A drone's two-blade folding propeller carries each blade on an upright 8 mm shoulder screw. The hub below holds the lower ends of the screws, and this part must hold the upper ends. The datum is midway between the screws, on this part's lower face.

- Screws at ±35 mm. The undersides of their 13 mm heads stop 4.1 mm above the datum.
- A 16 mm washer on each blade bears on the lower face, as does a 14 mm post at the middle.
- At 4,200 rpm each blade pulls outward with 3.4 kN, about half of it at this end.
- The screws must not rock in their holes.
- Low mass and good balance; wet chemicals.
- Six per machine, 1,200 a year.

The two blades pull against each other, so this is a tie between the screws, with 1.7 kN in it. I mill it from 6061-T6 and clear-anodise it. Milling holds the bores closely to 8.03 mm and to 70 mm apart, which keeps the screws from rocking and the propeller in balance.

The thickness under the heads has to be 4.1 mm, but only there. A bar 16 mm wide along the middle has that height and seats the 13 mm heads. The plate around it, 29 mm wide and 99 mm long, is 3 mm thick to save mass. Each bore sees 1,700 / (8 x 4.1) = 52 MPa of bearing pressure, and the section through it about 24 MPa in tension. The lower face is flat, for the washers and the post. Both ends are alike, so it fits either way round.

The part in FreeCAD (millimetres):

```python
"""Hub cap."""

import FreeCAD as App
import Part
from FreeCAD import Vector

PIVOT = 35
HUB_W = 31
PIVOT_SEAT = 3
WASHER_T = 1
BLADE_ROOT_T = 10
SHOULDER_D = 8
SHOULDER_L = 20
WAVE_GAP = 0.9
FORK = WAVE_GAP + BLADE_ROOT_T + 2 * WASHER_T
HUB_CAP_T, HUB_CAP_PLATE, HUB_BAR_W, PIVOT_BORE = SHOULDER_L - PIVOT_SEAT - FORK, 3, 16, SHOULDER_D + 0.03


def slot(width, height):
    """Upright slot with its end arcs centred on the two pivots."""
    r = width / 2
    outline = [
        Part.LineSegment(Vector(r, -PIVOT, 0), Vector(r, PIVOT, 0)),
        Part.Arc(Vector(r, PIVOT, 0), Vector(0, PIVOT + r, 0), Vector(-r, PIVOT, 0)),
        Part.LineSegment(Vector(-r, PIVOT, 0), Vector(-r, -PIVOT, 0)),
        Part.Arc(Vector(-r, -PIVOT, 0), Vector(0, -PIVOT - r, 0), Vector(r, -PIVOT, 0)),
    ]
    wire = Part.Wire([c.toShape() for c in outline])
    return Part.Face(wire).extrude(Vector(0, 0, height))


cap = slot(HUB_W - 2, HUB_CAP_PLATE)
cap = cap.fuse(slot(HUB_BAR_W, HUB_CAP_T)).removeSplitter()
for y in (PIVOT, -PIVOT):
    cap = cap.cut(Part.makeCylinder(PIVOT_BORE / 2, HUB_CAP_T + 2, Vector(0, y, -1)))

result = cap
Part.show(result)
```
